A robot arm's metal foot comes up through a larger hole in a café counter. This cover hides the gap and the foot's bolts, and sheds spilt milk. Datum: foot axis at the counter's top face, mm.

- Counter hole: Ø132. The counter ends 120 from the axis on one side.
- Foot: Ø126 up to z 5, tapering to Ø114 at z 21, then narrowing to Ø96 at z 49.
- Four upright pockets, Ø22 on Ø121.5 at 45° and every 90°, are cut into the foot. Bolt heads in them reach z 3. The pockets must be closed against spills.
- It drops on from above once the bolts are tight, before the arm is built.
- No load but cleaning; 400 a year.

A thin shell with shaped edges, wiped daily and wanted 400 times a year, suits injection moulding. ABS is tough enough for a cover that carries nothing.

The skirt is Ø190, so it laps 29 mm over the counter round the hole and stays 25 mm inside the counter's near end. It rises 21 mm, to where the foot is Ø114, and its sloping top leads spills outward. The wall is about 2.5 mm: under the sloping top it grows from 2.3 mm near the foot to 2.7 mm near the bevel.

Its opening leaves 0.3 mm round the foot and widens downward as the foot does. Four flat tongues reach into the pockets with the same gap and close them well above the bolt heads. Silicone seals these gaps and beds the lower edge on the counter, where it also covers the gate's scar.

Every face can be seen from above or below, so the mould opens straight, without slides. The tongues' edges are 2.5 mm high and would drag in the mould if they stood upright. They have 1° of draft, which takes 0.04 mm off them at the underside.

The model, in OpenSCAD:

```openscad
// Skirt.

$fn = 180;
eps = 0.01;

FOOT_WAIST = 114;
SCALLOP = 22;  // room for the bolts' heads and the key; their tips show as dimples
SCALLOP_CIRCLE = 121.5;
SKIRT_D = 190;
SKIRT_TOP = 119;
SKIRT_HIGH = 21;
SKIRT_WALL = 2.5;
SKIRT_GAP = 0.3;
TONGUE_DRAFT = 0.37;  // off the tongues' radius over the skirt's whole height: 1 degree

function evenly(count) = [for (k = [0 : count - 1]) (k + 0.5) * 360 / count];

// The arc that rounds corner p between a and b, on an outline that runs anticlockwise.
function rounded(a, p, b, r, steps = 8) =
    let (
        from = atan2(p.y - a.y, p.x - a.x),
        to = atan2(b.y - p.y, b.x - p.x),
        back = r * tan((to - from) / 2),
        centre = p - back * [cos(from), sin(from)] + r * [-sin(from), cos(from)]
    )
    [for (i = [0 : steps])
        let (t = from + (to - from) * i / steps)
        centre + r * [sin(t), -cos(t)]];

// A cone from z = 0 to h, carried on past both ends at the same slope.
module long_cone(h, r1, r2, over) {
    slope = (r2 - r1) / h;
    translate([0, 0, -over])
        cylinder(h = h + 2 * over, r1 = r1 - slope * over, r2 = r2 + slope * over);
}

// The skirt's low cone with its bevelled edge; inset gives the room under it.
module skirt_body(inset = 0) {
    r = SKIRT_D / 2 - inset;
    edge = [r - 0.1, 3 - inset / 2];
    shoulder = [r - 11 + inset * 0.6, 11 - inset];
    top = [SKIRT_TOP / 2, SKIRT_HIGH - inset];
    rotate_extrude()
        polygon([
            [0, 0],
            if (inset > 0) each [[0, -eps], [r, -eps]],  // opens the room at the bottom
            [r, 0],
            edge,
            each rounded(edge, shoulder, top, 8 - inset),
            top,
            [0, SKIRT_HIGH - inset]
        ]);
}

// The hole for the foot: it widens downward as the foot does, and leaves four tongues that shut the scallops over the bolts.
module skirt_opening() {
    r = FOOT_WAIST / 2 + SKIRT_GAP;
    difference() {
        long_cone(SKIRT_HIGH, r + 8, r, eps);
        for (a = evenly(4))
            rotate([0, 0, a])
                translate([SCALLOP_CIRCLE / 2, 0, 0])
                    long_cone(SKIRT_HIGH, SCALLOP / 2 - SKIRT_GAP - TONGUE_DRAFT, SCALLOP / 2 - SKIRT_GAP, 2 * eps);
    }
}

difference() {
    skirt_body();
    skirt_body(SKIRT_WALL);
    skirt_opening();
}
```
